- Anchors the lower end of a locking gas spring, which carries a sliding column, to a robot's deck.
- Datum: the spring's axis on the deck's top face.
- Spring head: 20 mm wide and 22 mm long, with an 8.1 mm cross hole 20 mm above the deck; it reaches 8 mm below that hole. The pin is 8 mm thick and 40 mm long.
- Deck: 8 mm thick, with two 6.6 mm holes at ±12 mm, on a line square to the pin. M6 x 16 screws come up from below.
- Round it stands a mast with an 84 mm bore. The head's release lever, 4 mm thick, leaves square to the pin, centred 34 mm above the deck.
- Load: about 280 N down, from a patient's lean and the column's weight.
- Made 30 times a year.

The load is small: 280 N on an 8 mm pin in two cheeks of 9.8 mm is under 2 MPa. The room and the pin's fit settle the shape.

I mill it from a block of 6061, 40 mm square and 30 mm high, which fits well inside the mast's bore. A slot of 20.4 mm gives the spring's head 0.2 mm on each side. It runs right through, and the block ends 2 mm under the release lever, which leaves over its top. The floor of the slot is 10 mm thick: the screws reach 8 mm into it and stay clear of the head, which itself passes 2 mm above.

The pin's hole is reamed to 7.98 mm through both cheeks in one pass. The pin is therefore tight in the clevis and turns only in the spring's head, and needs no clips inside a mast where nobody can reach them.

The part in build123d (millimetres):

```python
"""Clevis."""

from build123d import *

PRESS = 0.02
GAS_PIN = 8
GAS_HEAD = (22, 20, 48)
CLEVIS_W, CLEVIS_H, CLEVIS_BASE, CLEVIS_PIN_Z, CLEVIS_SCREW_X = 40, 30, 10, 20, 12
UP = (Align.CENTER, Align.CENTER, Align.MIN)
DOWN = (Align.CENTER, Align.CENTER, Align.MAX)
Y = (0, 1, 0)
Z = (0, 0, 1)


def seat(x, y, z, out=Z):
    """A place on a face; its z points out of the material, as a screw's does."""
    return Location(Plane((x, y, z), z_dir=out))


def drilled(places, d, depth):
    with Locations(*places):
        Cylinder(d / 2, depth, align=DOWN, mode=Mode.SUBTRACT)


CLEVIS_TAPS = [Pos(sx * CLEVIS_SCREW_X, 0, CLEVIS_BASE) for sx in (-1, 1)]
CLEVIS_PIN = seat(0, CLEVIS_W / 2, CLEVIS_PIN_Z, Y)
CLEVIS_GAP = GAS_HEAD[1] + 0.4

with BuildPart() as clevis:
    with BuildSketch():
        RectangleRounded(CLEVIS_W, CLEVIS_W, 3)
    extrude(amount=CLEVIS_H)
    with Locations((0, 0, CLEVIS_BASE)):
        Box(CLEVIS_W, CLEVIS_GAP, CLEVIS_H, align=UP, mode=Mode.SUBTRACT)
    drilled(CLEVIS_TAPS, 6, CLEVIS_BASE)
    drilled([CLEVIS_PIN], GAS_PIN - PRESS, CLEVIS_W)

result = clevis.part
```
